We need the main body of a V pulley that a mower's clutch drives through its floor. A separate ring, made by others, forms the groove's flank nearest the engine. Heights are from the floor's engine side.
- Groove for A or B belts: 36°, 15.6 mm wide at the rim, centred at 31.9 mm; outside diameter about 130 mm.
- The ring is of 1.9 mm sheet. It has a 91 mm bore, its collar bends into the flank at 3.5 mm inside radius, and it is pushed on from the engine side. It must stop by itself where the groove's width is right.
- Belt pull 1,500 N, torque 80 N m.
- Three leaf springs are riveted under the floor at 35.5 mm radius, 120° apart, with 5 mm rivets. A bearing cup's flange, 82 mm across, lies flat on the floor's other side.
- A 47 mm bearing enters the cup through the floor.
- Brake parts stand outside 62 mm radius, up to 1.5 mm high.
- Body and ring together: 0.9 kg at most.
- Wet grass and hosing; 60,000 a year.

Cast iron with 5 mm walls would weigh about 1.1 kg, over the limit. Body and ring in sheet steel come to about 0.5 kg. So the body is drawn from 2.28 mm sheet in three stages. From the floor up it only widens, so a punch can leave it.

The floor sits at the bottom of a deep well, 91 mm across outside. That keeps it inside the brake parts and brings it back to the springs. Its flat part reaches 41.1 mm radius, just enough for the 82 mm flange, and its 50 mm bore passes the bearing.

Partway up, the wall steps out by one sheet thickness over a 40° cone. The ring slides up the well and stops on this cone, which sets the groove's width without a gauge. It is welded there.

Above the step the wall forms the groove's bottom, 17.7 mm deep, and then leans out as the far flank. The rim is turned up in a lip, which stiffens the flank and gives the belt a rounded edge. Black paint goes on after welding.

The part in build123d (millimetres):

```python
"""Pulley. The floor's engine side is at Z = 50, and Z points away from the engine."""

from math import cos, radians, sin, tan
from build123d import *

UP = (Align.CENTER, Align.CENTER, Align.MIN)
SPRINGS, SPRING_ANGLE, SPRING_SPAN = 3, 208, 92  # in tension when the engine turns anticlockwise, seen from the pulley
PULLEY_RIVET_R = 35.5
RIVET_HOLE = 5.2
PULLEY_R, PULLEY_T, PULLEY_Z, PULLEY_LIP = 65.5, 2.28, 50, 3.7
GROOVE_Z, GROOVE_W, GROOVE_ANGLE = 81.9, 15.6, 36  # A-B combination V-belt groove (4L, 5L)
WELL_R = 45.5
STEP_ANGLE = 40
CHEEK_T = 1.9
PULLEY_BORE, CHEEK_BEND = 50, 3.5


def polar(r, angle):
    return r * cos(radians(angle)), r * sin(radians(angle))


FLANK = radians(GROOVE_ANGLE / 2)
SLOPE, ROOT_R, COLLAR_R = tan(FLANK), WELL_R + PULLEY_T, WELL_R + CHEEK_T
RIM_TOP, RIM_LOW = GROOVE_Z + GROOVE_W / 2, GROOVE_Z - GROOVE_W / 2 - CHEEK_T / cos(FLANK)
KNEE_Z = RIM_LOW + (PULLEY_R - COLLAR_R) * SLOPE
STEP_Z = KNEE_Z - CHEEK_BEND * (1 + sin(FLANK)) / cos(FLANK) + (CHEEK_BEND + CHEEK_T) * tan(radians(STEP_ANGLE / 2))
PULLEY_FORM = ([(PULLEY_BORE / 2, PULLEY_Z), (WELL_R, PULLEY_Z), (WELL_R, STEP_Z), (ROOT_R, STEP_Z + PULLEY_T / tan(radians(STEP_ANGLE))),
                (ROOT_R, RIM_TOP - (PULLEY_R - ROOT_R) * SLOPE), (PULLEY_R, RIM_TOP), (PULLEY_R, RIM_TOP + PULLEY_LIP)],
               [4.4, 3, 4, 3, 3.5], PULLEY_T)
PULLEY_RIVETS = [polar(PULLEY_RIVET_R, SPRING_ANGLE - SPRING_SPAN + i * 360 / SPRINGS) for i in range(SPRINGS)]


def section(corners, radii, thickness):
    """The cut through a bent sheet, in the XZ plane."""
    with BuildSketch(Plane.XZ) as cut:
        with BuildLine():
            FilletPolyline(corners, radius=radii)
            offset(amount=thickness, side=Side.LEFT)
        make_face()
    return cut.sketch


with BuildPart() as pulley:
    revolve(section(*PULLEY_FORM))
    with Locations(PULLEY_RIVETS):
        Cylinder(RIVET_HOLE / 2, STEP_Z, align=UP, mode=Mode.SUBTRACT)

result = pulley.part
```
